Middle wall of a breaker's spring mechanism, in a damp cabinet. Places are x/z in mm from the breaker's centre at ground level.

- Front face: bearings 72 x 17 at -97/429 and 27/410; 25 mm pillars at -212/250 and 165/320.
- Rear face: 25 mm pillars at 27/80, -191/98.2 and -82/115. All pillars take M12.
- Shaft bushes: 22 mm at 131.7/355.2 and 216.8/458.7; 26 mm at 126.7/468.8.
- Two blocks in front, each on two M10 26 apart: -181.2/474.3 and -171.9/353.6.
- Dowel 10 mm: 27/320.
- M6: 191.7/523.3, 217.7/523.3, -226/146. M5: -160/150, -20/150, -207/215, -7/215, 193/215.
- Top plate at z = 588, M10 at x = -200, -60, 80, 220.
- Guards at x = -235 and 260, M5 at z = 270 and 550.
- A terminal wall fills x > 211 below z = 176.
- Behind the plate, springs push the bearings' shafts up and the first two rear pillars down, with 10.8 and 6.1 kN.
- 300 yearly.

Shafts, latches and springs all depend on this plate's hole positions, so I want one flat piece with every seat machined together. It is S355, laser-cut, then milled and painted with the seats masked.

The bearings set the thickness. They are 17 mm wide, and 20 mm leaves a 3 mm shoulder behind them. It also leaves 5 mm of steel on each side of the M10 threads in the top edge. The springs don't pull on those four screws: the overhung shafts push their bearings up harder than the pillars push down, so the plate is pressed against the top plate.

The plate is 495 mm wide at the top, as the guards ask. Its left part runs down to z = 56, to hold the spring pillars; the lower right corner is cut away on a slant, clear of the terminal wall. Pillars sit in seats 8 mm deep, so their screws only clamp. The blocks' screw heads are sunk 11 mm into the rear face, out of the springs' way.

The part in OpenSCAD (millimetres):

```openscad
// Rear plate. Its x and y are the breaker's x and z; z = 0 is its rear face, and z runs toward the front.

$fn = 96;
EPS = 0.01;

PRESS = 0.02;  // a pressed shaft is this much over its hole
BEARING_FIT = 0.012;  // k5 on a shaft, M6 in a seat
CLEAR_10 = 11;
CLEAR_12 = 13.5;
SOCKET_HEAD_10 = 16;
COUNTERBORE_DEEP = 11;
BEARING_6207 = [35, 72, 17];  // bore, outside, width
DOWEL_D = 10;
DOWEL_HOLE = DOWEL_D - PRESS;
CAB_TOP = 608;
MAIN = [-97, 429];
CAM = [27, 410];
PLATE_T = 20;
SEAT_SHOULDER = 4;
PLATE_LEFT = -235;
PLATE_RIGHT = 260;
PLATE_TOP = CAB_TOP - PLATE_T;
PLATE_LOW = 225;
PLATE_FOOT = 56;
PLATE_WAIST = 70;
PLATE_CORNER_R = 15;
TOP_SCREWS = [-200, -60, 80, 220];
TIE_PILLAR = [-82, 115];
PILLAR_D = 25;
PILLAR_SEAT = 8;
PILLARS = [[-212, 250], [165, 320]];
GUARD_Z = 410;
GUARD_SCREWS = [-140, 140];
BAY_FLOOR_Z = PLATE_LOW + 1;
BAY_FLOOR_SCREWS = [for (x = [28, 228, 428]) [x, -11]];
MAIN_SWING = 40;
ROLLER_ARM = 100;
ROLLER_ANGLE = 14;
TAIL_ARM = 85;
TAIL_ANGLE = 172;
TAIL_R = 16;
OUTPUT_ANGLE = 180 - MAIN_SWING / 2;
ROLLER_SHUT = polar(ROLLER_ARM, ROLLER_ANGLE + MAIN_SWING, MAIN);
TAIL_PIN = polar(TAIL_ARM, TAIL_ANGLE, MAIN);
BUFFER_BLOCK = [50, 35];
BUFFER_AT = TAIL_PIN + [0, TAIL_R + BUFFER_BLOCK[1] / 2];
BUFFER_SCREWS = [[-13, 0], [13, 0]];
STOP_SWING = 41.5;
STOP_BLOCK = [50, 25];
TAIL_STOP = polar(TAIL_ARM, TAIL_ANGLE + STOP_SWING, MAIN);
STOP_AT = TAIL_STOP - [4, TAIL_R + STOP_BLOCK[1] / 2];
BLOCK_SCREWS = concat(shifted(BUFFER_SCREWS, BUFFER_AT), shifted(BUFFER_SCREWS, STOP_AT));
LATCH_L = 80;
LATCH_ANGLE = 105;
LATCH_BITE = 6;
TOOTH_R = 90;
BACKSTOP_ARM = 90;
BACKSTOP_PIN = polar(BACKSTOP_ARM, 270, CAM);
CLOSING_THROW = 35;
OPENING_THROW = 100;
STRUT_L = 365;
CLOSING_PIN = polar(CLOSING_THROW, 90, CAM);
OPENING_PIN = polar(OPENING_THROW, OUTPUT_ANGLE, MAIN);
STRUT_HEADS = [CLOSING_PIN, OPENING_PIN];
STRUT_FEET = shifted(STRUT_HEADS, [0, -STRUT_L]);
BACK_PILLARS = concat(STRUT_FEET, [TIE_PILLAR]);
LATCH_SHAFT_D = 20;
LATCH_BUSH_D = 22;
CATCH = polar(170, -14, ROLLER_SHUT);
CATCH_TAIL = 90;
CATCH_ROOT = 13;
CATCH_BUSH_D = 26;
HALF_SHAFT = CATCH + [CATCH_TAIL + 0.03, -LATCH_SHAFT_D / 2 - 0.03];
CATCH_OVERRUN = 1;
RELEASE = polar(-LATCH_L, LATCH_ANGLE, polar(TOOTH_R - LATCH_BITE / 2, LATCH_ANGLE - 90, CAM));
CATCH_DAMPER_D = 16;
CATCH_DAMPER_ARM = 78;
CATCH_DAMPER_AT = CATCH + [
    CATCH_DAMPER_ARM,
    CATCH_ROOT / cos(CATCH_OVERRUN) + (CATCH_DAMPER_ARM + CATCH_DAMPER_D / 2 - 1) * tan(CATCH_OVERRUN)
];
DAMPER_BRACKET_UP = 8;
DAMPER_BRACKET_BOLTS = [[-13, 32], [13, 32]];
DAMPER_BRACKET_TAPS = shifted(DAMPER_BRACKET_BOLTS, CATCH_DAMPER_AT + [0, DAMPER_BRACKET_UP]);
HEATER_AT = [-90, 150];
HEATER_SCREWS = [[-70, 0], [70, 0]];
HEATER_POST = [-226, 146];

function polar(radius, angle, centre = [0, 0]) = centre + radius * [cos(angle), sin(angle)];

function shifted(places, by) = [for (p = places) p + by];


// The lower corners are rounded, the top ones are left sharp.
module outline() {
    over = PLATE_TOP + 2 * PLATE_CORNER_R;
    intersection() {
        offset(r = PLATE_CORNER_R) offset(delta = -PLATE_CORNER_R)
            polygon([
                [PLATE_LEFT, PLATE_FOOT],
                [PLATE_WAIST, PLATE_FOOT],
                [PLATE_RIGHT, PLATE_LOW],
                [PLATE_RIGHT, over],
                [PLATE_LEFT, over]
            ]);
        translate([PLATE_LEFT - 1, PLATE_FOOT - 1])
            square([PLATE_RIGHT - PLATE_LEFT + 2, PLATE_TOP - PLATE_FOOT + 1]);
    }
}

module drill(diameter, start, end, places) {
    for (p = places)
        translate([p[0], p[1], start])
            cylinder(d = diameter, h = end - start);
}

module drill_through(diameter, places) {
    drill(diameter, -EPS, PLATE_T + EPS, places);
}

module edge_taps(size, places) {
    for (x = places)
        translate([x, PLATE_TOP + EPS, PLATE_T / 2])
            rotate([90, 0, 0])
                cylinder(d = size, h = 26 + EPS);
}

module guard_taps() {
    for (x = [PLATE_LEFT - EPS, PLATE_RIGHT - 12], z = GUARD_SCREWS)
        translate([x, GUARD_Z + z, PLATE_T / 2])
            rotate([0, 90, 0])
                cylinder(d = 5, h = 12 + EPS);
}

module counterbored(places) {
    drill_through(CLEAR_10, places);
    drill(SOCKET_HEAD_10 + 2, -EPS, COUNTERBORE_DEEP, places);
}

module bearing_seat(bearing, at) {
    outside = bearing[1];
    wide = bearing[2];
    mouth_r = outside / 2 + 1;
    drill(outside - BEARING_FIT, PLATE_T - wide, PLATE_T + EPS, [at]);
    // 45 degree lead-in
    translate([at[0], at[1], PLATE_T - 2])
        cylinder(r1 = mouth_r - 2, r2 = mouth_r + EPS, h = 2 + EPS);
    drill_through(outside - 2 * SEAT_SHOULDER, [at]);
}


difference() {
    linear_extrude(PLATE_T) outline();

    for (at = [MAIN, CAM])
        bearing_seat(BEARING_6207, at);
    drill_through(LATCH_BUSH_D, [RELEASE, HALF_SHAFT]);
    drill_through(CATCH_BUSH_D, [CATCH]);
    drill(PILLAR_D, PLATE_T - PILLAR_SEAT, PLATE_T + EPS, PILLARS);
    drill_through(CLEAR_12, concat(PILLARS, BACK_PILLARS));
    drill(PILLAR_D, -EPS, PILLAR_SEAT, BACK_PILLARS);
    drill_through(DOWEL_HOLE, [BACKSTOP_PIN]);
    drill_through(6, concat(DAMPER_BRACKET_TAPS, [HEATER_POST]));
    drill_through(5, concat(shifted(HEATER_SCREWS, HEATER_AT),
                            shifted(BAY_FLOOR_SCREWS, [PLATE_LEFT, BAY_FLOOR_Z])));
    counterbored(BLOCK_SCREWS);
    edge_taps(10, TOP_SCREWS);
    guard_taps();
}
```
